This part carries the motor at the back of a foam model aeroplane and passes its forces into the fuselage. Take the motor's axis as datum, x right and y up.

- Motor mount on the rear face: four M3 screws on a 22 mm radius, at 45° to the axes. It has a 10 mm centre hole and four 8 × 4 mm air vents on a 12.5 mm radius, also at 45°.
- Two side plates, 3 mm thick, at x ±25 to ±28. Each has a tab 3 mm long at y −25 to −35 that must lock into this part.
- Three motor leads, 3.5 mm thick, pass through side by side below the axis.
- Cooling air for the motor passes through from the front.
- Foam surrounds it: stay within x ±40 and y −45 to 40.

Thrust is 21 N and torque 0.5 N m. The screws are driven from behind, with no access to the front afterwards. Yearly need: 3,000.

The loads are small: 0.5 N m over four screws at 22 mm is 6 N each. Plywood 3 mm thick carries that, glues well to foam and is laser-cut without a tool.

A 70 mm disc spreads the thrust over the foam. Below it, a foot 56 mm wide runs down to y −40, behind the ends of the side plates. Notches 3 mm deep and 10.3 mm high in its edges take their tabs, with 0.15 mm for glue above and below. The tabs are 53 mm apart, so the torque puts only about 9 N on each.

Nobody can hold a nut in front, so the four screw holes are 4.4 mm, for pronged blind nuts with a 4.2 mm barrel. The centre hole and the vents repeat those of the mount. Four more slots, 15 × 9 mm, lie between the screws for air. The lowest also passes the three leads, which need 10.5 mm side by side.

The part in OpenSCAD (millimetres):

```openscad
// Firewall.

$fn = 96;

GLUE = 0.1;  // room for glue round an inlaid piece
PLY = 3;
CHANNEL_X = 28;
FIREWALL_D = 70;
FIREWALL_FOOT = -40;
MOUNT_R = 22;
MOUNT_BORE = 10;
VENT_R = 12.5;  // in the motor's base; mount and firewall leave them open
VENT = [8, 4];

module firewall_outline() {
    circle(d = FIREWALL_D, $fn = 192);
    translate([-CHANNEL_X, FIREWALL_FOOT])
        square([2 * CHANNEL_X, -FIREWALL_FOOT]);
}

PLY_FIT = 0.15;  // the gap for glue, which outlasts the laser's scatter
DOUBLER_TAB = [-35, -25];  // from the motor's axis
BLIND_NUT = [9, 0.8, 4.2];  // flange, its thickness, barrel

// a slot along y, by its overall length and width
module slot(length, width) {
    hull()
        for (side = [1, -1])
            translate([0, side * (length - width) / 2])
                circle(d = width);
}

module motor_vents() {
    for (a = [45, 135, 225, 315])
        rotate(a)
            translate([VENT_R, 0])
                slot(VENT[0], VENT[1]);
}

module firewall() {
    linear_extrude(height = PLY)
        difference() {
            firewall_outline();
            for (side = [1, -1])
                translate([side * CHANNEL_X, (DOUBLER_TAB[0] + DOUBLER_TAB[1]) / 2])
                    square([2 * PLY, DOUBLER_TAB[1] - DOUBLER_TAB[0] + 2 * PLY_FIT], center = true);
            circle(d = MOUNT_BORE);
            motor_vents();
            for (a = [45, 135, 225, 315])
                rotate(a)
                    translate([MOUNT_R, 0])
                        circle(r = BLIND_NUT[2] / 2 + GLUE);
            for (a = [0, 90, 180, 270])  // cooling air; the phase leads take the lowest
                rotate(a)
                    translate([22, 0])
                        slot(15, 9);
        }
}

firewall();
```
